Design the point where a winch hook takes hold of a 790 kg rice transplanter, to draw it up a 15° ramp onto a truck. Two are used side by side, each under a 38 mm steel guard tube with a 2 mm wall at the front of the machine, where the tube runs at 19° to the machine's width. Each takes 1.2 kN, pulling forward, from a hook up to 12 mm thick. The space above the tube is taken by another part, and the eye stays on the machine in wet fields. The works needs 400 a year.

The hook comes from the front, so the eye is a flat plate that hangs below the tube and faces forward. The hook then passes through it from front to back. The cost is that the pull bends the plate across its thickness, and this sets the size.

The hole's centre is 30 mm below the tube, but the hook pulls on the strip under the hole, whose middle is 45 mm below the tube. The bending moment at the weld is 1.2 kN x 45 mm = 54 N m. A plain plate's root, 48 mm wide and 6 mm thick, has a modulus of 288 mm³, which gives 188 MPa. Mild steel S235 welds easily to the tube, but carries that with a factor of only 1.25, too little for a winch that jerks.

The tube is weaker still. Along the plate its 2 mm wall yields at 48 x 2² / 4 x 235 = 11 N m on each side of the weld, 22 N m in all, and the wall beyond the plate's ends can't be relied on for the rest of the 54 N m. So the plate hangs between two 6 mm cheeks, one at each side edge. They are welded 30 mm down the plate, and round the underside of the tube up to its mid-height, front and back. There they push up and pull down with 54 N m / 38 mm = 1.4 kN between them, along the wall instead of across it. Ribs at the back alone would press the plate's edge up into the wall with 2.8 kN. The cheeks' hollow is 40 mm across, which leaves 1 mm round the tube for the weld to fill. Front and back are alike, so the eye can't be welded on the wrong way round. The plate then bends only below the cheeks. At the hole, where 32 mm of its width is left, it takes 1.2 kN x 15 mm = 18 N m, which gives 94 MPa and a factor of 2.5. The 48 mm between the cheeks leaves the hook free.

The 16 mm hole gives a 12 mm hook room to swing. Below it 14 mm of plate remains. The lower corners have 8 mm radii, so they don't catch on legs or straps. The plate's outline and hole are laser-cut in one go, and so are the cheeks. The three are welded together before the eye goes on the tube.

The model, in build123d:

```python
"""Tow eye."""

import math
from build123d import *

ADD = Mode.ADD
CUT = Mode.SUBTRACT


def sin(a):
    return math.sin(math.radians(a))


def tan(a):
    return math.tan(math.radians(a))


def rounded(corners, radii, closed):
    """Lines and arcs through corner points."""
    points, edges, ends = [Vector(c) for c in corners], [], []
    for k, (p, r) in enumerate(zip(points, radii)):
        if not r or not closed and k in (0, len(points) - 1):
            ends.append((p, None, p))
            continue
        a, b = (points[k - 1] - p).normalized(), (points[(k + 1) % len(points)] - p).normalized()
        half = a.get_angle(b) / 2
        ends.append((p + a * (r / tan(half)), p + (a + b).normalized() * (r / sin(half) - r), p + b * (r / tan(half))))
    for k, (first, middle, last) in enumerate(ends):
        if middle is not None:
            edges.append(Edge.make_three_point_arc(first, middle, last))
        ahead = ends[(k + 1) % len(ends)][0]
        if (closed or k < len(ends) - 1) and (ahead - last).length > 1e-6:
            edges.append(Edge.make_line(last, ahead))
    return edges


def outline(corners, r=0):
    """A sketch through (x, y) or (x, y, radius) corners."""
    return Face(Wire(rounded([c[:2] for c in corners], [c[2] if len(c) > 2 else r for c in corners], True)))


def slab(sketch, z0, z1, on=Plane.XY, mode=ADD):
    extrude(on.offset(z0) * sketch, z1 - z0, dir=on.z_dir, mode=mode)


def turn(profile, spots=((0, 0),), on=Plane.XY, mode=ADD):
    """Revolves (radius, z) corners about each spot."""
    solid = Solid.revolve(Plane.XZ * outline(profile), 360, Axis.Z)
    add([on.location * Pos(x, y) * solid for x, y in spots], mode=mode)


def rod(d, z0, z1, spots=((0, 0),), on=Plane.XY, mode=ADD):
    turn([(0, z0), (d / 2, z0), (d / 2, z1), (0, z1)], spots, on, mode)


def bore(d, z0, z1, spots=((0, 0),), on=Plane.XY):
    rod(d, z0, z1, spots, on, CUT)


def plate(sketch, t, *holes):
    """holes: (diameter, spots), or the sketch of a cut-out."""
    with BuildPart() as part:
        slab(sketch, 0, t)
        for hole in holes:
            if isinstance(hole, Face):
                slab(hole, 0, t, mode=CUT)
            else:
                bore(hole[0], 0, t, hole[1])
    return part.part


with BuildPart() as eye:
    for s in (1, -1):  # the cheeks, whose hollow goes round the tube's lower half
        slab(outline([(19, 33, 3), (-30, 11), (-30, -5), (19, -27, 3)], 8), s * 24, s * 30, Plane.YZ)
    bore(40, -40, 40, [(19, 3)], Plane.YZ)
    add(plate(outline([(-24, 0, 0), (-24, -52), (24, -52), (24, 0, 0)], 8), 6, (16, [(0, -30)])))

result = eye.part
```
